One bolt holds a belt tensioner's pulley and also serves as the mechanic's grip for lifting it. It clamps a 1 mm steel shield and a bearing's inner ring, 12 mm wide, on an aluminium post; below them is an M10 x 1.5 thread, 26 mm deep. The shield's flat floor is 23.6 mm across. A 15 mm wrench, 300 mm long, lifts the arm in the tightening direction with up to 150 N, many times in its life, and the bolt must not turn. There are 22 mm of room in front of the shield. Salt and heat to 120 °C; 100,000 a year.

The lifting torque is 150 × 0.3 = 45 N·m, so the bolt is tightened to 55 N·m and stays put. That clamps with 55/(0.2 × 0.010) = 27.5 kN. Class 10.9 carries it: 23MnB4, cold headed, thread rolled, hardened, and coated with black zinc flake.

The hexagon is 15 mm across flats on a head 10 mm high, so that a wrench pulled hard and often has a tall grip. A 23.5 mm flange spreads the clamp and just fits the shield's flat floor.

The shank is 35 mm long. Less 13 mm of shield and bearing, 22 mm enters the arm, over twice the diameter, because aluminium threads are the weaker side. The rolled thread is 25 mm long and so reaches past the start of the tapped hole.

A pull beyond 55 N·m against the lift stop would still turn the bolt further on.

The model, in CadQuery:

```python
"""Pulley bolt."""

from math import cos, radians, tan
import cadquery as cq

EDGE_BREAK = 0.3
BOLT_D = 10
FLANGE_CONE = 1.5
PULLEY_BOLT = dict(flats=15, corners=16.7, top=13.5, flange=23.5, edge=1.5, head=10, length=35)


def lean(height, angle):
    return height * tan(radians(angle))


def head_corners(size):
    """The half section of a flanged head, from its bearing face up to the axis."""
    flange, corner, top = size["flange"] / 2, size["corners"] / 2, size["top"] / 2
    return [(flange - EDGE_BREAK, 0), (flange, EDGE_BREAK), (flange, size["edge"]),
            (corner, size["edge"] + FLANGE_CONE), (corner, size["head"] - lean(corner - top, 30)),
            (top, size["head"]), (0, size["head"])]


size = PULLEY_BOLT

shank = BOLT_D / 2
bolt = (
    cq.Workplane("XZ")
    .moveTo(0, -size["length"])
    .lineTo(shank - 1, -size["length"])
    .lineTo(shank, 1 - size["length"])
    .lineTo(shank, -EDGE_BREAK)
    .tangentArcPoint((shank + EDGE_BREAK, 0), relative=False)
    .polyline(head_corners(size), includeCurrent=True)
    .close()
    .revolve(360, (0, 0, 0), (0, 1, 0))
)

around_hexagon = (
    cq.Workplane("XY", origin=(0, 0, size["edge"] + FLANGE_CONE))
    .circle(size["flange"] / 2)
    .polygon(6, size["flats"] / cos(radians(30)))
    .extrude(size["head"])
)

result = bolt.cut(around_hexagon)
```
